The free rear wheel of a small driverless cart turns together with its axle. Design that axle.

- Two bearings, 25 mm bore and 15 mm wide, sit in a fixed housing. Their outer faces are 70 mm apart, and a loose 40 mm spacer separates their inner rings.
- Datum: the outboard face of the bearing nearer the wheel.
- The wheel's hub has a 25 mm bore, 44 mm long, and starts 6 mm outboard of the datum.
- The hub must be clamped to the axle. The bearings must not be squeezed.
- The bearings' inner rings are 33.6 mm across; nothing that turns may rub on the seals outside them.
- Load: 1.5 kN across the axle, 35 mm outboard of the datum.
- The wheel must come off without disturbing the bearings.
- 500 a year, used indoors.

Bending is worst in the middle of the bearing next to the wheel: 1.5 kN x 42.5 mm = 64 N m. On 25 mm that is 42 MPa, which C45 carries easily, so the bearing bore can set the diameter.

A 32 mm collar, 6 mm wide, fills the gap between bearing and hub. It is a shoulder for both, and stays inside the 33.6 mm inner ring.

Each end has an M10 thread, 22 mm deep, for a screw and washer, and the two ends differ on purpose:

- At the wheel, the axle stops 0.5 mm short of the hub's face, so the washer clamps the hub.
- At the inboard end it stands 0.1 mm past the bearing, so the washer seats on the axle and leaves the bearings free.

The wheel seat is 24.97 mm, to slide on by hand. The axle is turned from bright bar and zinc plated.

The model, in build123d:

```python
"""Stub axle, along Z. The wheel's end points to -Z, and the brief's datum lies at z = -10."""

from math import acos, sin, tan
from build123d import *

WHEEL_IN = 278
PITCH = {3: 0.5, 4: 0.7, 5: 0.8, 6: 1, 8: 1.25, 10: 1.5, 12: 1.75}
TAP_DRILL = {3: 2.5, 4: 3.3, 5: 4.2, 6: 5, 8: 6.8, 10: 8.5, 12: 10.2}


def across(axis, at=0):
    """The plane square to an axis. Its coordinates are y, z across X; x, z across Y; x, y across Z. It faces +X, -Y or +Z."""
    return {"X": Plane.YZ.offset(at), "Y": Plane.XZ.offset(-at), "Z": Plane.XY.offset(at)}[axis]


def rounded_path(corners, closed):
    """Lines and arcs through corners (x, y) or (x, y, radius); a negative radius is a chamfer."""
    points, turns = [Vector(c[0], c[1]) for c in corners], []
    for k, (corner, p) in enumerate(zip(corners, points)):
        if len(corner) < 3 or not corner[2] or not closed and k in (0, len(points) - 1):
            turns.append((p, None, p))
            continue
        a, b = (points[k - 1] - p).normalized(), (points[(k + 1) % len(points)] - p).normalized()
        half, r = acos(a.dot(b)) / 2, corner[2]
        turns.append((p - a * r, None, p - b * r) if r < 0 else (p + a * (r / tan(half)), p + (a + b).normalized() * (r / sin(half) - r), p + b * (r / tan(half))))
    edges = []
    for k, (start, middle, end) in enumerate(turns):
        if middle is not None:
            edges.append(Edge.make_three_point_arc(start, middle, end))
        elif (end - start).length > 1e-5:
            edges.append(Edge.make_line(start, end))
        if (closed or k + 1 < len(turns)) and (turns[(k + 1) % len(turns)][0] - end).length > 1e-5:
            edges.append(Edge.make_line(end, turns[(k + 1) % len(turns)][0]))
    return Wire(edges)


def outline(corners, plane=Plane.XY):
    """A sketch with these corners, each (x, y) or (x, y, radius), that faces the way its plane does."""
    area = sum(a[0] * b[1] - a[1] * b[0] for a, b in zip(corners, [*corners[1:], corners[0]]))
    return plane * Face(rounded_path(corners if area > 0 else corners[::-1], True))


def half_section(profile):
    """The sketch to revolve about Z, from corners (diameter, z) or (diameter, z, radius)."""
    return outline([(p[0] / 2, *p[1:]) for p in profile], Plane.XZ)


def tapped(d, depth, points=((0, 0),), plane=Plane.XY):
    """Blind threads from a plane into what lies behind it. The core hole goes three pitches deeper, and ends in the drill's point."""
    core, floor = TAP_DRILL[d], -depth - 3 * PITCH[d]
    for place in at(plane, points):
        revolve(place * half_section([(0, 0), (d, 0), (d, -depth), (core, -depth), (core, floor), (0, floor - 0.3 * core)]), Axis.Z.located(place), mode=Mode.SUBTRACT)


def at(plane, points=((0, 0),), flip=False):
    """Places on a plane, with Z along its normal or, flipped, against it."""
    return [plane.location * Pos(*p) * Rot(180 * flip, 0, 0) for p in points]


WALL_Y = 262
HOUSING_ENDS = (-10, 60)
WHEEL_HUB = 44
STUB_COLLAR = WALL_Y - WHEEL_IN
STUB_ENDS = (STUB_COLLAR - WHEEL_HUB + 0.5, HOUSING_ENDS[1] + 0.1)
STUB_AXLE = [(0, STUB_ENDS[0]), (24.97, STUB_ENDS[0], -1), (24.97, STUB_COLLAR), (32, STUB_COLLAR), (32, HOUSING_ENDS[0]), (25, HOUSING_ENDS[0]), (25, STUB_ENDS[1], -1), (0, STUB_ENDS[1])]
END_THREAD = 22


def tapped_ends(d, depth, ends):
    tapped(d, depth, plane=Plane((0, 0, ends[0]), z_dir=(0, 0, -1)))
    tapped(d, depth, plane=across("Z", ends[1]))


with BuildPart() as axle:
    revolve(half_section(STUB_AXLE), Axis.Z)
    tapped_ends(10, END_THREAD, STUB_ENDS)

result = axle.part
```
